- This piece reinforces the inner end of a drone's arm tube and anchors it in its socket.
- Datum: the tube's inner end face, z = 0, with z running into the tube.
- Tube: carbon, 30 mm outside and 28 mm inside. It has a 3 mm hole in one side at z = 6 for a pin that fixes the angle.
- Socket: a 30.1 mm bore that continues 8 mm beyond the tube's end, to a lip with a 25 mm opening. An M4 screw comes through it at z = −4.5, 90° round from the pin.
- The socket's outer ring grips the tube from z = 46 to 55 and presses on it with up to 1,400 N.
- A 16 × 8.4 mm plug must pass through, followed by two 4.2 mm leads and a 2.2 mm one.
- The screw has to hold the arm against pull and twist.
- Yearly need: 480.

A 1 mm carbon wall should not take a 1,400 N grip alone, so the sleeve runs 70 mm into the tube, 15 mm past the gripped zone. It is turned from thick 6061-T6 tube and anodised. Its outside is 27.85 mm, which leaves a glue line of 0.075 mm all round.

Most of the length is bored to 25.5 mm, for a wall of about 1.2 mm. Near the root the bore narrows to 19 mm. The plug's diagonal is 18.1 mm, so it still passes, and the wall is now thick enough for the 3 mm pin hole at z = 6.

The head, 30.05 mm across and 8 mm long, fills the end of the socket. Its wall of 5.5 mm takes the M4 thread, so the screw pulls on metal and not on carbon. Screw and pin holes are made in one jig, because their angle sets the rotor upright.

CAD program (CadQuery, mm):

```python
"""Root sleeve. Bonded in the tube, and pinned to it while the glue is wet: the pin sets the rotor upright.
Its head stands in the clamp's inner ring, where a screw holds it against pull and twist; the arm's plug passes its throat."""

import math
import cadquery as cq

SLIP = 0.05
BOND = 0.15
TUBE_PLAY = 0.1  # a clamp's bore over its carbon tube, which is ground to +/-0.05
LEAD_IN = 0.5
TUBE_WALL = 1
CLAMP_RING = 9
CLAMP_LIP = 1
TUBE_D = 30
ARM_BORE = TUBE_D + TUBE_PLAY
SLEEVE_L = 70
SLEEVE_BORE = 25.5
SLEEVE_STEP = 10
SLEEVE_THROAT = 19
SLEEVE_HEAD = CLAMP_RING - CLAMP_LIP
SLEEVE_PIN_D = 3
SLEEVE_PIN_AT = 6


def spin(points):
    """Revolves a half section of (radius, z) about z."""
    return cq.Workplane("XZ").polyline(points).close().revolve(360, (0, 0), (0, 1))


plug, head, bore, throat = TUBE_D / 2 - TUBE_WALL - BOND / 2, (ARM_BORE - SLIP) / 2, SLEEVE_BORE / 2, SLEEVE_THROAT / 2
sleeve = spin([
    (throat + 1, -SLEEVE_HEAD),
    (head - LEAD_IN, -SLEEVE_HEAD),
    (head, LEAD_IN - SLEEVE_HEAD),
    (head, 0),
    (plug, 0),
    (plug, SLEEVE_L - LEAD_IN),
    (plug - LEAD_IN, SLEEVE_L),
    (bore + LEAD_IN, SLEEVE_L),
    (bore, SLEEVE_L - LEAD_IN),
    (bore, SLEEVE_STEP),
    (throat, SLEEVE_STEP - (bore - throat) * math.tan(math.radians(20))),
    (throat, 1 - SLEEVE_HEAD),
])
sleeve = sleeve.cut(cq.Workplane("XZ").moveTo(0, -CLAMP_RING / 2).circle(4 / 2).extrude(TUBE_D))
sleeve = sleeve.cut(cq.Workplane("YZ").moveTo(0, SLEEVE_PIN_AT).circle(SLEEVE_PIN_D / 2).extrude(-TUBE_D))

result = sleeve
```
